- Keeps a proton instrument warm on the shaded end of a satellite, in vacuum.
- Instrument: a painted box, 230 by 200 mm and 109 high with its lid, corners rounded to 11 mm. Screw heads stand 5 mm above the lid.
- It stands on a deck. Measured from the middle of its footprint, a plug leaves one 230 mm wall at 59 mm to the left, seen from outside, and 32 mm up; its collar is 16 mm across.
- Must go on, and come off, with the box mounted and plugged in.
- With the box at 10 °C, no more than 7 W may escape.
- Protons enter through the lid, so nothing heavy over it.
- The satellite flies in the radiation belts, so every film of a blanket must be earthed to its structure.
- Two a year.

Painted and bare, this box would radiate about 46 W at 10 °C: 0.14 m² at 327 W/m². A quilt of aluminised films with an emittance near 0.03 brings the covered area down to 1.5 W and adds almost no mass in front of the detector.

I cut it flat by laser as a cross and fold the four arms down over a form, so there is no sewing in three dimensions. The quilt is 1 mm thick. Its roof lies 10 mm above the lid, which clears the screw heads and lets the 10 mm folds begin right at the lid's edge.

The arms stop 11 mm short of each corner, where the box is round and a flat flap wouldn't lie. Those open strips cost about 2.5 W, more than the quilt itself, and the total comes to roughly 5 W.

A slit 20 mm wide, open at the bottom, is cut 40 mm up the wall, to 42 above the deck. It lets the blanket drop over the fitted plug. The walls end 2 mm above the deck and are taped to the box.

Tape on paint doesn't reach the inner films, and in the belts they would charge up and arc beside the detector. So the roof has two earth points, at opposite corners, 21 mm in from the box's walls, where foil can go in from the cut between two arms. At each, a foil tab 20 mm wide is folded between all the films, a 4 mm eyelet goes through them, and a 200 mm lead runs to a lug under the nearest of the lid's M4 screws, on bare metal. From there the box's mounting screws lead to the deck, but their heads too bear on the painted lid. So I ask the lid's designer to keep a circle of 10 mm free of paint round those two M4 screws, and round the mounting screw next to each.

The leads are screwed down before the roof is lowered. With the walls held 30 mm above the lid, to let screw and key in, the roof is 147 mm above it, and a 150 mm lead would be all but taut. The slack is laid along the lid's edge, away from the detector. Where the tabs join the films the quilt hardly insulates, but two spots of 20 by 20 mm lose 0.3 W at most, and the total stays at roughly 5 W.

CAD program (CadQuery, mm):

```python
"""Proton blanket."""

import cadquery as cq

BLANKET_T = 1
BLANKET_GAP = 2
BOOT_BEND, BOOT_SLIT = 10, 20  # the blankets of the aft instruments: the radius of their folds, and the slit for the socket
SHIELD = 9
PROTON = (230, 200, 100, 26)
BOX_INSET = 11
EYELET_D, EYELET_INSET = 4, 21  # the earth points: an eyelet through all films, and how far it lies in from the box's walls
SMALL_BOARD = (50, 60)
SOCKET_Z = 32


def small_board_at(size):
    return SHIELD + 22 + SMALL_BOARD[0] / 2 - size[0] / 2, 0


def folded_block(across, along, top, bend):
    """A block with its two upper edges along Y rounded."""
    return (
        cq.Workplane("XY", origin=(0, 0, BLANKET_GAP))
        .box(across, along, top - BLANKET_GAP, centered=(True, True, False))
        .edges("|Y and >Z")
        .fillet(bend)
    )


def strip(across, along, high):
    """A film that runs up one wall, over the roof and down the opposite wall."""
    width = along - 2 * BOX_INSET
    outer = folded_block(across + 2 * BLANKET_T, width, high + BLANKET_T, BOOT_BEND + BLANKET_T)
    return outer.cut(folded_block(across, width, high, BOOT_BEND))


size = PROTON

high = size[2] + SHIELD + BOOT_BEND
part = strip(size[0], size[1], high).union(
    strip(size[1], size[0], high).rotate((0, 0, 0), (0, 0, 1), 90)
)

# the slit for the socket, in the -Y wall
slit = (
    cq.Workplane("XY", origin=(small_board_at(size)[0], -size[1] / 2, 0))
    .box(BOOT_SLIT, BOOT_SLIT, SOCKET_Z + BOOT_SLIT / 2, centered=(True, True, False))
)

eyelets = (
    cq.Workplane("XY", origin=(0, 0, high - 2 * BLANKET_T))
    .pushPoints([(s * (size[0] / 2 - EYELET_INSET), s * (size[1] / 2 - EYELET_INSET)) for s in (-1, 1)])  # at opposite corners of the roof
    .circle(EYELET_D / 2)
    .extrude(4 * BLANKET_T)
)

result = part.cut(slit).cut(eyelets)
```
